On the far side of a robot's elbow, one bracket links two rods that keep the gripper level. Origin: elbow axis in the arm's middle plane, x to the rear, y up, z negative to the far side; mm.

The bracket swings on the end of the elbow shaft. Two tapered bearings, 25 × 47 × 15, sit back to back at z −146 to −179. A shaft seal, 32 × 47 × 7, sits in the same bore at z −138 to −145. The elbow's cap ends at z −135, and a cover with four M4 on a 59 circle closes the outside at z −184.

The rods' pins are 300 from the elbow at 36° and 330 at 144°. Each pin has a 32 shank and a flange that seats at z −190, with four M5 on 47. The rods' eyes begin at z −148 and are centred on z −125. The rods push and pull with up to 2.1 kN (at 36°) and 1.8 kN (at 144°). Dusty hall; 200 a year.

Three bores on one plate, with bosses of different heights, make a simple two-sided sand casting. Ductile iron holds the small threads and stands the reversing load.

The web is a triangle, 22 mm thick, with a window in the middle that leaves ribs at least 42 mm wide. The rods run 43 mm beside the web's middle, so 2.1 kN bends it with 90 N m. On the rib at 36°, about 51 mm wide, that gives 90,000 / (51 × 22² / 6) = 22 MPa.

The eye is 46 mm wide, from z −138 to −184, and so clears the elbow's cap by 3 mm. A 3 mm rib in its bore takes both bearings' outer rings, and the shaft's nut can set them. The lugs are 39 mm deep, to hold the overhung pins straight, and stop 3 mm short of the rods' eyes. Four holes in the web screw the casting down for machining.

The model, in CadQuery:

```python
"""Elbow bracket."""

import math
import cadquery as cq


def polar(radius, angle, centre=(0, 0)):
    return (centre[0] + radius * math.cos(math.radians(angle)), centre[1] + radius * math.sin(math.radians(angle)))


def bolt_circle(diameter, count, start=0, centre=(0, 0)):
    return [polar(diameter / 2, start + k * 360 / count, centre) for k in range(count)]


PITCH = {3: 0.5, 4: 0.7, 5: 0.8, 6: 1, 8: 1.25, 10: 1.5, 12: 1.75, 16: 2}
DRAFT = 1.5
PLATE_BREAK = 0.5
TOOLING_D = 6.6  # the holes by which a casting is screwed down for machining
LOWER_LEVER, LOWER_LEVER_ANGLE = 300, 36
UPPER_LEVER, UPPER_LEVER_ANGLE = 330, 144
ROD_X, BALANCER_X = -125, 161
BEARING_D = 47
BEARING_W = 15
RIB_BORE = 41
SEAL_D = 32
EYE_W = 46
SEAT_START = 8
SEAT_END = 41
LUG_W, EYE_GAP = 40, 2
CAP_SCREWS = bolt_circle(59, 4, 45)
PIN_SCREWS = bolt_circle(47, 4, 45)
ROD_LUG_X = ROD_X - EYE_W / 2 - EYE_GAP - LUG_W  # outer face of the two lugs
ELBOW_EYE_X = BALANCER_X - EYE_W / 2


def above(z):
    """A face at that height which looks up."""
    return cq.Workplane("XY", origin=(0, 0, z))


def below(z):
    """A face at that height which looks down; its y runs against the piece's."""
    return cq.Workplane(cq.Plane(origin=(0, 0, z), xDir=(1, 0, 0), normal=(0, 0, -1)))


def flipped(points):
    return [(x, -y) for x, y in points]


def around(centre, points):
    return [(centre[0] + x, centre[1] + y) for x, y in points]


def belt(z, circles):
    """The outline that a belt takes round circles (x, y, radius), counter-clockwise, at that height."""
    normals = []
    for (x0, y0, r0), (x1, y1, r1) in zip(circles, circles[1:] + circles[:1]):
        normals.append(math.degrees(math.atan2(y1 - y0, x1 - x0) - math.acos((r0 - r1) / math.hypot(x1 - x0, y1 - y0))))
    x, y, r = circles[0]
    outline = above(z).moveTo(*polar(r, normals[0], (x, y)))
    for (x, y, r), normal, following in zip(circles[1:] + circles[:1], normals, normals[1:] + normals[:1]):
        middle = normal + (following - normal) % 360 / 2
        outline = outline.lineTo(*polar(r, normal, (x, y))).threePointArc(polar(r, middle, (x, y)), polar(r, following, (x, y)))
    return outline.close()


def slab(outline, low, high):
    """A cast plate between two heights, with draft away from the parting, where its outline lies."""
    upper = outline.extrude(high - BRACKET_PARTING, taper=DRAFT)
    lower = outline.toPending().extrude(low - BRACKET_PARTING, taper=DRAFT)
    return upper.union(lower)


def tap_drill(size):
    return round(size - PITCH[size] + 0.001, 1)


def drill(body, face, points, diameter, depth):
    """Holes with a lead of 0.5."""
    return body.copyWorkplane(face).pushPoints(points).cskHole(diameter, diameter + 1, 90, depth)


def tap(body, face, points, size, depth):
    """Blind threads; the core hole runs on for three pitches."""
    return body.copyWorkplane(face).pushPoints(points).cboreHole(tap_drill(size), size, depth, depth + 3 * PITCH[size])


def drafted_radius(radius, height):
    """Of a cast boss, that far from its parting."""
    return radius - abs(height) * math.tan(math.radians(DRAFT))


def rim_cutter(z, up, centre, radius):
    """Chamfers the rim of a faced boss, which looks up (1) or down (-1)."""
    return (
        cq.Workplane("XZ")
        .polyline([
            (radius - PLATE_BREAK - 0.2, z + up * 0.2),
            (radius + 0.2, z - up * (PLATE_BREAK + 0.2)),
            (radius + 0.2, z + up * 0.2),
        ])
        .close()
        .revolve(360, (0, 0, 0), (0, 1, 0))
        .translate((*centre, 0))
    )


BRACKET_LUGS = [polar(LOWER_LEVER, LOWER_LEVER_ANGLE), polar(UPPER_LEVER, UPPER_LEVER_ANGLE)]
BRACKET_PARTING, BRACKET_FACE = -168, -ELBOW_EYE_X - EYE_W
BRACKET_TOOLING = [polar(75, LOWER_LEVER_ANGLE - 10), polar(75, UPPER_LEVER_ANGLE + 10), (170, 180), (-195, 195)]
BRACKET_EYE_R, BRACKET_LUG_R = 40, 35
INNER_RIM, OUTER_RIM, LUG_RIM = (drafted_radius(r, z - BRACKET_PARTING) for r, z in ((BRACKET_EYE_R, -ELBOW_EYE_X), (BRACKET_EYE_R, BRACKET_FACE), (BRACKET_LUG_R, ROD_LUG_X)))


def elbow_bracket_casting():
    plate = slab(belt(BRACKET_PARTING, [(0, 0, 32), *[(*p, 28) for p in BRACKET_LUGS]]), -179, -157)
    casting = plate.faces("<Z or >Z").edges().fillet(5)
    window = [(0, 58, 26), (148, 146, 10), (-172, 154, 10)]
    for start in (-156, -180):
        casting = casting.cut(belt(start, window).extrude(BRACKET_PARTING - start, taper=DRAFT))
    casting = casting.union(slab(above(BRACKET_PARTING).circle(BRACKET_EYE_R), BRACKET_FACE, -ELBOW_EYE_X))
    for lug in BRACKET_LUGS:
        boss = above(BRACKET_PARTING).pushPoints([lug]).circle(BRACKET_LUG_R)
        casting = casting.union(slab(boss, ROD_LUG_X, ROD_LUG_X + LUG_W - 1))
    return casting


bracket = elbow_bracket_casting()

# The inside of the eye, with the threads for its cap
bracket = drill(bracket, below(BRACKET_FACE), [(0, 0)], BEARING_D, EYE_W - SEAT_END + BEARING_W)
bracket = drill(bracket, above(-ELBOW_EYE_X), [(0, 0)], BEARING_D, SEAT_START + BEARING_W)
bracket = bracket.copyWorkplane(below(BRACKET_FACE)).pushPoints([(0, 0)]).hole(RIB_BORE, EYE_W)
bracket = tap(bracket, below(BRACKET_FACE), CAP_SCREWS, 4, 10)

# The bores for the flanged pins, with the threads for their flanges
for lug in flipped(BRACKET_LUGS):
    bracket = drill(bracket, below(ROD_LUG_X), [lug], SEAL_D, LUG_W + 1)
    bracket = tap(bracket, below(ROD_LUG_X), around(lug, PIN_SCREWS), 5, 12)

for lug in BRACKET_LUGS:
    bracket = bracket.cut(rim_cutter(ROD_LUG_X, -1, lug, LUG_RIM))
bracket = bracket.cut(rim_cutter(-ELBOW_EYE_X, 1, (0, 0), INNER_RIM))
bracket = bracket.cut(rim_cutter(BRACKET_FACE, -1, (0, 0), OUTER_RIM))

bracket = bracket.copyWorkplane(below(BRACKET_FACE)).pushPoints(flipped(BRACKET_TOOLING)).hole(TOOLING_D, EYE_W)

result = bracket
```
